Beer or stock simmers in this vessel, in the middle of a grill pan, under an upright chicken. Heights are from the top of the pan's floor.

- It sits over a raised seat in the pan: top at 5.6 mm, radius 30 mm there and 33.2 mm at the floor, flanks 30° from the axis. The seat should centre it.
- A lock plate, 40 mm across and 0.8 mm thick, is fixed under it and rests on the seat. Beside the plate it needs a flat underside to radius 27.5 mm for two springs.
- Its lower edge should clear the floor by 0.2 to 0.6 mm, so that the load goes through the plate.
- The bird's support, 25 N, has a round foot 75 mm across that must stand centred in it and lean no more than 3°. The foot's upright side is 20 mm high.
- It also takes a 66 mm drinks can.
- At least 160 ml to the brim; outside diameter up to 86 mm, rim no higher than 55 mm.
- No leaks, up to 300 °C; 50,000 a year.

The only sure seal is a vessel without a seam or hole, so the cup is deep drawn from 0.6 mm 304 stainless. At 77 mm across and 46.5 mm tall its blank is about 145 mm, 1.9 times the punch, which one draw can manage.

A restrike raises the floor by 6 mm. With the 0.8 mm plate on the seat, the lower edge then hangs 0.4 mm over the pan. The hollow's flanks follow the seat's 30° with 0.3 mm of play a side, and its roof is flat to radius 28 mm for the springs.

The same restrike sizes the bore to 75.8 mm. That leaves 0.4 mm a side round the 75 mm foot, which can lean 2.5° at most, and 4.9 mm round a can. The bottom corner has an inside radius of 2.4 mm, four thicknesses; the foot's edge lands on this curve and centres itself.

With the raised floor taken off, the cup still holds about 188 ml.

The model, in CadQuery:

```python
"""Cup, upright. z = 0 is its lower edge, 0.4 mm over the top of the pan's floor when pressed down.

PLATE_Z and CUP_Z are heights over the underside of the pan's floor, with the empty cup lifted by its springs.
"""

from math import cos, radians, tan
import cadquery as cq

PAN_T = 0.8  # the pan's sheet
SEAT_R = 29.5
SEAT_H = 5.6
SEAT_SLOPE = 30
SHEET_T = 0.6
CUP_D, CUP_H, CUP_CORNER = 77, 46.5, 3  # the bore clears a 66 mm drinks can
CUP_GAP, SEAT_PLAY = 0.4, 0.3  # pressed down: over the pan's floor, and a side between the seat and the hollow under the cup
PLATE_T = 0.8
LOCK_PLAY = 0.2  # the two springs lift the empty cup by this, until the lock plate's feet catch under the seat; a bird presses the plate down on the seat
PLATE_Z = SEAT_H + PAN_T + LOCK_PLAY
CUP_Z = PAN_T + CUP_GAP + LOCK_PLAY
FLANK = tan(radians(SEAT_SLOPE))
HOLLOW_H = PLATE_Z + PLATE_T - CUP_Z
HOLLOW_R = SEAT_R + PAN_T / cos(radians(SEAT_SLOPE)) + SEAT_PLAY - (PAN_T + PLATE_T) * FLANK
CUP_OUTSIDE = [(0, HOLLOW_H), (HOLLOW_R, HOLLOW_H), (HOLLOW_R + HOLLOW_H * FLANK, 0), (CUP_D / 2, 0), (CUP_D / 2, CUP_H)]

cup = (
    cq.Workplane("XZ")
    .polyline(CUP_OUTSIDE + [(0, CUP_H)])
    .close()
    .revolve(360, (0, 0, 0), (0, 1, 0))
    .edges("%CIRCLE and (not >Z)")
    .fillet(CUP_CORNER)
    .faces(">Z")
    .shell(-SHEET_T)
)

result = cup
```
